Three small drives turn shafts that enter a vacuum chamber: a sample stage and two shutters. One coupling should suit all three, 36 a year, and let each drive be taken off. It sits outside the vacuum.

Take distances from the drive's mounting face. The drive's shaft ends at 16 mm and the driven shaft starts at 17 mm, in line with it. Both are ground to 5.99 mm and have a flat 0.5 mm deep, from 6 to 16 mm on the drive and from 17 to 26 mm on the other.

The tightest housing is a 15 mm bore. It has two key holes facing the flats, at 11.5 and 21.5 mm. Keep between 5 and 35 mm from the face.

The stage's gearmotor gives the highest torque, 1.2 N·m at its peak and 20 rpm. The shutters reverse, one of them through 50° in 0.3 s.

With both shafts the same size and in line, a plain sleeve is enough. It is 12 mm outside and 20 mm long, with a 6 mm reamed bore that fits the 5.99 mm shafts closely and holds 9.5 mm of each.

Two M3 set screws, 5 mm either side of the middle, press on the flats. That puts them at 11.5 and 21.5 mm from the drive's face, under the key holes, so slackening one screw frees the drive's shaft.

The flats carry the torque, and they push the screws outward. On a tip 1 mm in radius, 1.2 N·m becomes 1.2 kN. The thread has only the 3 mm wall to hold it, six turns, so the sleeve is C45 steel, blackened against rust. Thread locker keeps the screws from working loose as the shutters reverse.

A 4 mm screw on its flat stands 0.5 mm out of the sleeve. It sweeps a 13.3 mm circle, which leaves 0.8 mm all round in the 15 mm bore.

The part in CadQuery (millimetres):

```python
"""Coupling. The origin is the sleeve's middle, 16.5 mm from the drive's mounting face."""

import cadquery as cq

SHAFT_D = 6
SHAFT_FLAT = 0.5
COUPLING_D = 12
COUPLING_L = 20

COUPLING_SCREWS = [(0, z) for z in (-5, 5)]


def make_coupling():
    piece = (
        cq.Workplane("XY")
        .circle(COUPLING_D / 2)
        .circle(SHAFT_D / 2)
        .extrude(COUPLING_L / 2, both=True)
    )
    screws = (
        cq.Workplane("XZ", origin=(0, SHAFT_D / 2 - SHAFT_FLAT + 4, 0))
        .pushPoints(COUPLING_SCREWS)
        .circle(3 / 2)
        .extrude(6)
    )
    return piece.cut(screws)  # M3 through one wall


result = make_coupling()
```
